Operators keep their setting keys in a cup on the machine. The cup itself is a rolled stainless ring, 110 mm outside, 1.2 mm thick and 122 mm high. It needs a bottom that also fixes it to the rail below.

Take the cup's axis as datum, with x along the rail. The rail is 80 mm wide and has two 8 mm T-slots at y = ±20 mm, for M6 hammer nuts. The rail's own bolts already sit in both slots at x = +40 mm. The ring stands on your part and is joined to it for good. After that, the only way to turn a screw is down through the cup.

The load is a handful of keys, under 1 kg, and a knock now and then. The area is wiped wet. Sixty a year.

A flat disc is enough. It is 110 mm in diameter, the same as the ring, so the ring can be welded to it round the outside with no ledge to hold dirt. I use 304, like the ring, cut by laser with its holes.

At 3 mm it is thicker than the ring, so the screws pull on a stiff floor where it spans the slots. It overhangs the rail by 15 mm on each side, which matters little under 1 kg.

The two 6.6 mm holes lie over the slots at y = ±20 mm. I put them at x = −30 mm, 70 mm away from the rail's own bolts, so the nuts have free slot around them. That is 36 mm from the axis. A 10.5 mm button head still clears the ring's wall by about 12 mm, and a long key reaches it from above.

The model, in CadQuery:

```python
"""Sleeve base."""

import cadquery as cq

BASE_RAIL_SLOT = 20
SLEEVE_D = 110
SLEEVE_BASE_T = 3
CLEAR = {3: 3.4, 4: 4.5, 5: 5.5, 6: 6.6, 8: 9, 10: 11}

SLEEVE_SCREWS = [(-30, s * BASE_RAIL_SLOT) for s in (-1, 1)]

result = (
    cq.Workplane("XY")
    .circle(SLEEVE_D / 2)
    .pushPoints(SLEEVE_SCREWS)
    .circle(CLEAR[6] / 2)
    .extrude(SLEEVE_BASE_T)
)
```
